In a scrubbing robot's dirty-water tank, a fan draws air down through an upright pipe. This part covers the pipe's open top, keeps out spray, and shuts off the air before water reaches it.

Datum: centre of the pipe's top end; z up, in mm.

- Pipe: 50 outside, 44 bore.
- Upright rod, 25 mm, at (65, −46), passing the full height.
- Debris basket, radius 38, at (100, 0): keep clear. Its own tab, 33 wide, reaches round the same rod at z = 4 to 7.
- Screw cap of the tank at z = 30. The part goes in and out by hand through its 194 mm opening, centred at (55, −35).
- Float ball: 50 mm, 25 g.
- Foam sleeve against spray: 72 outside, 55 bore, 78 long. Most of the air must pass it.
- Air: 20 L/s, up to 10 kPa suction.
- Dirty water, suds, detergent.
- 20 a year.

The air has to turn upwards through the foam, past the ball and over into the pipe. A closed hood, 26 mm high, therefore joins the pipe to a cage 66 mm away. Hood, cage and pipe socket in one piece, with 2 mm walls, suit powder printing at 20 a year; PA12 stands the dirty water.

The socket is 50.6 mm in bore and reaches 15 mm down the pipe. The cap is only 4 mm above the hood, so the part cannot lift off. A tab round the rod stops it turning. The cage's weight can tip it by up to 3 degrees in the socket's play; the hood's far end then rises 2.5 mm, still clear of the cap.

The cage is 56 mm across, so the foam sleeve stretches over it. Eight slots, 16 × 70 mm, open it behind the foam. Inside, the 50 mm ball rests on a cross screw and nearly closes the open lower end.

It rises 45 mm to a 36 mm seat. In still air the ball floats about 21 mm deep, and shuts with the water some 21 mm below the pipe's end. The socket's 0.3 mm gap round the pipe has no seal, so the socket is short and ends 6 mm above that water. A 40 mm socket would end 19 mm under it: if the fan ran at that level, 10 kPa could draw water up the gap and into the pipe, past the shut ball.

The model, in build123d:

```python
"""Air screen. A hood on the air riser. It draws only from below, through the demister and the cage of the float ball, which shuts it when the tank is full."""

import math
from build123d import *

X, Y, Z = Vector(1, 0, 0), Vector(0, 1, 0), Vector(0, 0, 1)
UNDER_BASE = (Align.CENTER, Align.CENTER, Align.MAX)
CLEAR = {3: 3.4, 4: 4.5, 5: 5.5, 6: 6.6, 8: 9}  # clearance holes by thread
SLIP = 0.3
FAN_AT = (-55, 258)
STAY_AT = (10, 212)
STAY_D = 25
CAGE_AT, CAGE_D, BALL_D, BALL_SEAT, BALL_RISE, DEMISTER = (-42, 193), 56, 50, 36, 45, (72, 78)
CAGE_SLOTS, CAGE_SLOT_W = 8, 16
AIR_PIPE = (50, 3, 260)


def at(place, up=Z, along=None):
    """A place whose z axis points up, and whose x axis points along."""
    return Location(Plane(place, along or (Y if abs(Vector(up).normalized().X) > 0.9 else X), up))


def relative(point, origin):
    return point[0] - origin[0], point[1] - origin[1]


def outline(points, r=0):
    """A polygon; a corner takes the radius r, or the one given as its third number."""
    face = Face(Wire.make_polygon([p[:2] for p in points]))
    for p in points:
        if radius := p[2] if len(p) > 2 else r:
            face = face.fillet_2d(radius, [face.vertices().sort_by_distance(Vector(p[:2]))[0]])
    return face if face.normal_at().Z > 0 else -face


def turned(points):
    """A body of revolution about z from its corners (radius, height)."""
    with BuildPart() as body:
        with BuildSketch(Plane.XZ):
            add(outline(points))
        revolve(axis=Axis.Z)
    return body.part


BALL_TOP = -math.sqrt(BALL_D**2 - BALL_SEAT**2) / 2  # the ball's middle on its seat
BALL_LOW = BALL_TOP - BALL_RISE
CAGE_SCREW_Z = BALL_LOW - BALL_D / 2 - 2


def stay_eye(riser):
    """The outline of a tab that reaches from the cage round the upright rod, and keeps the part from turning."""
    stay = Vector(relative(STAY_AT, riser))
    with BuildSketch() as tab:
        SlotCenterPoint(stay / 2, stay, STAY_D + 8)
        with Locations(stay):
            Circle(STAY_D / 2 + 0.5, mode=Mode.SUBTRACT)
    return tab.sketch


r, cage, high = AIR_PIPE[0] / 2 + SLIP, Vector(relative(CAGE_AT, FAN_AT)), 26
with BuildPart() as screen:
    with BuildSketch(), Locations(cage):
        add(stay_eye(CAGE_AT))
    extrude(amount=3)
    with BuildSketch():
        SlotCenterPoint(cage / 2, cage, CAGE_D)
    extrude(amount=high)
    with BuildSketch(Plane.XY.offset(2)):
        SlotCenterPoint(cage / 2, cage, CAGE_D - 4)
    extrude(amount=high - 4, mode=Mode.SUBTRACT)
    add(turned([(r + 0.8, -15), (r + 2, -15), (r + 2, 0), (r, 0), (r, -14)]))  # socket; it ends above the water at which the ball shuts
    Cylinder(r - 3, 4, mode=Mode.SUBTRACT)
    with Locations(cage):
        Cylinder(CAGE_D / 2, 6 - CAGE_SCREW_Z, align=UNDER_BASE)
        Cylinder(CAGE_D / 2 - 2, 6 - CAGE_SCREW_Z, align=UNDER_BASE, mode=Mode.SUBTRACT)
        Cylinder(BALL_SEAT / 2, 4, mode=Mode.SUBTRACT)
    with Locations(cage - Z * DEMISTER[1] / 2), PolarLocations(CAGE_D / 2 - 1, CAGE_SLOTS):
        Box(8, CAGE_SLOT_W, DEMISTER[1] - 8, mode=Mode.SUBTRACT)
    with Locations(at(cage + Z * CAGE_SCREW_Z, X)):
        Cylinder(CLEAR[4] / 2, 2 * CAGE_D, mode=Mode.SUBTRACT)

result = screen.part
```
